A glass code disc has to sit on the end of a servo motor's shaft, and this piece carries it. Heights are from the shaft's shoulder.

The shaft ends in an 8 mm stub, 6 mm long, with an M4 thread in it; an M4 x 12 button screw, head 7.6 wide and 2.2 high, does the clamping. The shoulder's contact face is 10.5 mm across. The disc is 30 mm across with a 12 mm bore, 1 mm thick, and its underside belongs at 3 mm. It's centred under a microscope and glued. A fixed face lies 0.5 mm below the shoulder.

A circuit board covers the disc from 7.5 to 9.1 mm, with a 13.5 mm hole on the axis. With the board live, the fitter must turn the disc to any angle, hold it there and tighten the screw. The cover's inside is at 14.8 mm. The disc turns at 3,000 rpm, at up to about 105 °C. 2,000 a year.

The disc has to be set at any angle, so there is no key. The screw pulls the hub against the shaft's shoulder, and friction holds so light a load.

The hub is 11.5 mm high and comes up through the board's hole. Its top 3 mm are a hexagon, 10 mm across flats, of which 2.4 mm stand clear of the board. A box spanner turns and holds it there, and the key reaches the screw through the spanner. The screw's head then ends 1.1 mm below the cover.

A 17 mm flange, 3 mm thick, sets the disc's height. The seat above it is 11.95 mm, so the disc can be nudged true before the glue sets. The 8 mm bore is 6.5 deep, 0.5 more than the stub, so the hub always seats on the shoulder.

It is turned from 6061-T6 bar, light on the shaft's end, and the hexagon is milled last.

CAD program (CadQuery, mm):

```python
"""Encoder hub."""

import math

import cadquery as cq

CLEAR = {2: 2.4, 3: 3.4, 4: 4.5, 5: 5.5, 6: 6.6}  # ISO 273 medium
STUB_D = 8
HUB_L = 11.5
HUB_BORE_L = 6.5
HUB_FLANGE_D = 17
HUB_FLANGE_T = 3
HUB_HEX = 10
HUB_HEX_L = 3
DISC_BORE = 12


def turned(points):
    """A turned solid from (diameter, z) points."""
    return (
        cq.Workplane("XZ")
        .polyline([(d / 2, z) for d, z in points])
        .close()
        .revolve(360, (0, 0), (0, 1))
    )


def hub_outline():
    seat_d = DISC_BORE - 0.05
    return [(HUB_FLANGE_D, 0), (HUB_FLANGE_D, HUB_FLANGE_T), (seat_d, HUB_FLANGE_T), (seat_d, HUB_L - 0.3), (seat_d - 0.6, HUB_L)]


hub = turned([(0, 0), *hub_outline(), (0, HUB_L)])
hub = hub.cut(turned([(0, 0), (STUB_D + 0.6, 0), (STUB_D, 0.3), (STUB_D, HUB_BORE_L), (0, HUB_BORE_L)]))
hub = hub.cut(cq.Workplane("XY").circle(CLEAR[4] / 2).extrude(HUB_L))
hub = hub.cut(
    cq.Workplane("XY", origin=(0, 0, HUB_L))
    .circle(HUB_FLANGE_D / 2)
    .polygon(6, HUB_HEX / math.cos(math.pi / 6))
    .extrude(-HUB_HEX_L)
)

result = hub
```
